The roof of our outdoor drone has an opening 40.6 mm wide and 6 mm long, where the battery hatch hooks in. It lies outside the hatch's gasket, so rain runs into it. Close it from below.

Take the opening's centre as datum. The underside round it is a land at least 1.5 mm wide, and it is not flat: it is crowned across the aircraft on a radius of about 345 mm, and slopes down toward the nose by about 8°. The hatch's tongue ends 2 mm above the land's underside, so nothing may rise into the opening. The battery slides past vertically 6 mm behind the datum.

The part carries only water and its own weight. It stays in place for the life of the roof, which is plastic. We build 100 aircraft a year.

This is a small lid that has to seal on a curved face. Cut from flat sheet it would stand off: over 22 mm of half width, a 345 mm radius falls 0.7 mm, too much for a thin line of sealant. I therefore make it to the roof's own curve, in sintered PA12. A hundred a year don't pay for a mould.

It measures 44 × 9.5 mm. That overlaps the opening by 1.7 mm at each side, 1.5 mm in front and 2 mm behind, which gives the sealant a land all round. The rear edge ends 5 mm behind the datum, 1 mm short of the battery's path.

Nothing loads it, so 1.2 mm of thickness will do. The upper face is plain, with no rim that could reach up to the hatch's tongue. Sealant alone holds it, since there is no room for screws.

The part in CadQuery (millimetres):

```python
"""Tongue cap. Sealed under the roof's opening for the hatch's tongue, outside the gasket.
Drawn where it sits in the aircraft: the nose points to -y and z is up. The opening's centre lies at x = 0, y = -85.5, and the land's underside there at z = 404.4."""

import math
import cadquery as cq

ROOF_Y, ROOF_Z, ROOF_R, HOOD_Y, HOOD_TIP, CROWN_R = -12, 416, 540, -85, (-185, 370), 350
HATCH_T = 2.4
GASKET_T = 4
GASKET_SQUEEZE = 1.4
LEDGE_T = 1.6


def roof_z(y):
    return ROOF_Z - ROOF_R + math.sqrt(ROOF_R ** 2 - (y - ROOF_Y) ** 2)


def under_roof(drop):
    """All that lies more than drop under the crowned roof."""
    axis_z = ROOF_Z - CROWN_R
    return (
        cq.Workplane("YZ")
        .moveTo(190, roof_z(190))
        .threePointArc((ROOF_Y, ROOF_Z), (HOOD_Y, roof_z(HOOD_Y)))
        .tangentArcPoint(HOOD_TIP, relative=False)
        .lineTo(HOOD_TIP[0], 200)
        .lineTo(190, 200)
        .close()
        .revolve(50, (0, axis_z, 0), (1, axis_z, 0))
        .rotate((0, 0, axis_z), (0, 1, axis_z), -25)
        .translate((0, 0, -drop))
    )


def roof_layer(prism, top, bottom):
    """The part of the roof over a plan, from top to bottom under its skin."""
    return prism.intersect(under_roof(top)).cut(under_roof(bottom))


LEDGE = HATCH_T + GASKET_T - GASKET_SQUEEZE
TONGUE_CAP = (
    cq.Workplane("XY", origin=(0, -85.25, 340))
    .rect(44, 9.5)
    .extrude(100)
    .edges("|Z")
    .fillet(1)
)

result = roof_layer(TONGUE_CAP, LEDGE + LEDGE_T + 0.05, LEDGE + LEDGE_T + 1.25)
```
